- Housing of a hand-set needle valve for argon at 0.7 bar, in a cabinet wall.
- Datum: outer face of the wall; depths inward, mm. The wall is 1.5 thick with a 16.2 hole.
- Spindle when shut: 8.96 land down to 11, with an O-ring 9.5 across at 8; thread M8 × 0.5 from 13 to 18; 6.96 nose down to 23.3.
- It moves 1.5 outward and must stop there. For this it has a groove, 6.2 across, from 0 to 4 deep.
- Needle: 3.22 across at depth 28, tapering 1:50 over 7. It floats on a pin in the spindle, 0.15 to each side, and follows its seat. Its 6.4 flange shuts the gas off at 28, on an O-ring 3.5 × 1, and must not let the cone jam.
- A tube fitting with an M5 stud, 4 long, seats at depth 42.
- Hand torque 0.4 N m, plus the hose's side pull on the spindle.
- 200 a year.

The needle can float only 0.15 mm to each side of the spindle's axis, so both guides, the thread and the seat are cut in one chucking. Brass suits the fine thread and the lapped seat. The guides are reamed to 9 and 7 mm, which leaves 0.04 mm of play, and they take the hose's pull off the thread.

At the floor, a recess 5.6 mm wide and 0.8 deep squeezes the 1 mm O-ring by 20%. The needle's flange then stops on the metal round it before the cone can wedge. For this the seat is 0.002 mm wider than the needle, which leaves the cone 0.1 mm of travel when the flange lands. A seat of the needle's own size has nothing in hand: if it comes out only 0.004 mm narrow, the cone wedges with the flange still 0.2 mm off the floor. Cutting alone doesn't hold such a size, so each seat is lapped to suit its own needle, until the needle, without the O-ring, lands on the floor and lifts out freely.

A 2 mm cross hole, 4.2 mm off the axis and 1.5 deep, takes a pin that runs in the spindle's groove and ends its travel. The mouth there is 10.2 mm, so the spindle's O-ring passes the hole untouched and enters the bore over a cone of 20° a side.

A 20 mm flange rests on the wall, with an M16 × 1.5 thread behind it for a nut. The 12 mm tail has 10 mm flats for tightening the fitting.

CAD program (CadQuery, mm):

```python
"""Valve body. Z = 0 is the wall's outer face and Z points outward, so depths are negative. The needle's flange shuts the gas off on an O-ring and stops on the floor round it. The seat is lapped 0.002 wider than its needle, so that the cone can't jam."""

import cadquery as cq

VALVE_FLANGE_D = 20
VALVE_RIM_T = 2
VALVE_FLANGE_T = 3
VALVE_CROWN_D = 11
SPINDLE_D = 9
VALVE_THREAD, VALVE_PITCH = 16, 1.5  # the nut's 14.4 core passes over the fitting's hexagons
VALVE_THREAD_L = 14
VALVE_TAIL_D = 12
VALVE_L = 42
VALVE_FLOOR = 28
VALVE_MOUTH_D = 10.2
VALVE_MOUTH_TO, VALVE_LEAD_TO = 3, 4.6  # the O-ring passes the stop pin's hole free, and is then squeezed on a cone of 20 degrees
NOSE_D = 7
REAM_STOCK = 0.2
VALVE_GUIDES = [(SPINDLE_D, 12), (NOSE_D, 25)]  # reamed diameters and their depths
VALVE_FLATS = 10
VALVE_FLATS_L = 7
SPINDLE_THREAD = 8
SPINDLE_PITCH = 0.5
SPINDLE_FROM = 13
SPINDLE_TO = 18
VALVE_PIN_D = 2
VALVE_PIN_AT = 1.5
VALVE_PIN_ASIDE = 4.2
VALVE_SPOT_D, VALVE_SPOT_AT = 2.8, 5.5  # spot face on which the drill for the stop pin starts
NEEDLE_D, NEEDLE_TAPER, SEAT_SEAL = 3.22, 1 / 50, (5.6, 0.8)
SEAT_PLAY = 0.002  # lapped; the flange lands 0.1 before the cone would wedge
FITTING_THREAD = 5
PORT_TAP = 5.5
PITCH = {2.5: 0.45, 3: 0.5, 4: 0.7, 5: 0.8, 6: 1}
THREAD_LEAD = 0.7


def turned(profile):
    """A solid of revolution about Z from its diameters and heights."""
    points = [(d / 2, z) for d, z in profile]
    return cq.Workplane("XZ").polyline(points).close().revolve(360, (0, 0, 0), (0, 1, 0))


def blind_thread(d, mouth, end, pitch):
    """A tapped hole's profile with its core drilled 1.5 pitches further."""
    core = round(d - pitch, 1)
    core_end = end + 1.5 * pitch * (1 if end > mouth else -1)
    return [(d, mouth), (d, end), (core, end), (core, core_end)]


lead = THREAD_LEAD * VALVE_PITCH
body = turned([
    (0, VALVE_FLANGE_T),
    (VALVE_CROWN_D, VALVE_FLANGE_T),
    (VALVE_FLANGE_D, VALVE_RIM_T),
    (VALVE_FLANGE_D, 0),
    (VALVE_THREAD, 0),
    (VALVE_THREAD, lead - VALVE_THREAD_L),
    (VALVE_THREAD - 2 * lead, -VALVE_THREAD_L),
    (VALVE_TAIL_D, -VALVE_THREAD_L),
    (VALVE_TAIL_D, -VALVE_L),
    (0, -VALVE_L),
])

# bores and seat
(spindle_d, spindle_reamed), (nose_d, nose_reamed) = VALVE_GUIDES
spindle_thread = blind_thread(SPINDLE_THREAD, -SPINDLE_FROM, -SPINDLE_TO - 1, SPINDLE_PITCH)
port = blind_thread(FITTING_THREAD, -VALVE_L, PORT_TAP - VALVE_L, PITCH[FITTING_THREAD])
spindle_core_end = spindle_thread[-1][1]
port_core_end = port[-1][1]
bores = turned([
    (0, VALVE_FLANGE_T),
    (VALVE_MOUTH_D, VALVE_FLANGE_T),
    (VALVE_MOUTH_D, -VALVE_MOUTH_TO),
    (spindle_d, -VALVE_LEAD_TO),
    (spindle_d, -spindle_reamed),
    (spindle_d - REAM_STOCK, -spindle_reamed),
    (spindle_d - REAM_STOCK, -SPINDLE_FROM),
    *spindle_thread,
    (nose_d, spindle_core_end),
    (nose_d, -nose_reamed),
    (nose_d - REAM_STOCK, -nose_reamed),
    (nose_d - REAM_STOCK, -VALVE_FLOOR),
    (SEAT_SEAL[0], -VALVE_FLOOR),
    (SEAT_SEAL[0], -VALVE_FLOOR - SEAT_SEAL[1]),
    (NEEDLE_D + SEAT_PLAY - NEEDLE_TAPER * SEAT_SEAL[1], -VALVE_FLOOR - SEAT_SEAL[1]),
    (NEEDLE_D + SEAT_PLAY + NEEDLE_TAPER * (port_core_end + VALVE_FLOOR), port_core_end),
    *reversed(port),
    (0, -VALVE_L),
])
body = body.cut(bores)

# spanner flats
flats = (
    cq.Workplane("XY", origin=(0, 0, -VALVE_L))
    .rarray(VALVE_FLATS + VALVE_TAIL_D, 1, 2, 1)
    .rect(VALVE_TAIL_D, VALVE_TAIL_D)
    .extrude(VALVE_FLATS_L)
)
body = body.cut(flats)

# the stop pin crosses the mouth's side, on the air side of the seal
pin_plane = cq.Workplane("ZX", origin=(VALVE_PIN_ASIDE, 0, -VALVE_PIN_AT))
pin_hole = pin_plane.circle(VALVE_PIN_D / 2).extrude(VALVE_THREAD, both=True)
spot = (
    cq.Workplane("ZX", origin=(VALVE_PIN_ASIDE, VALVE_SPOT_AT, -VALVE_PIN_AT))
    .circle(VALVE_SPOT_D / 2)
    .extrude(VALVE_THREAD - VALVE_SPOT_AT)
)
result = body.cut(pin_hole).cut(spot)
```
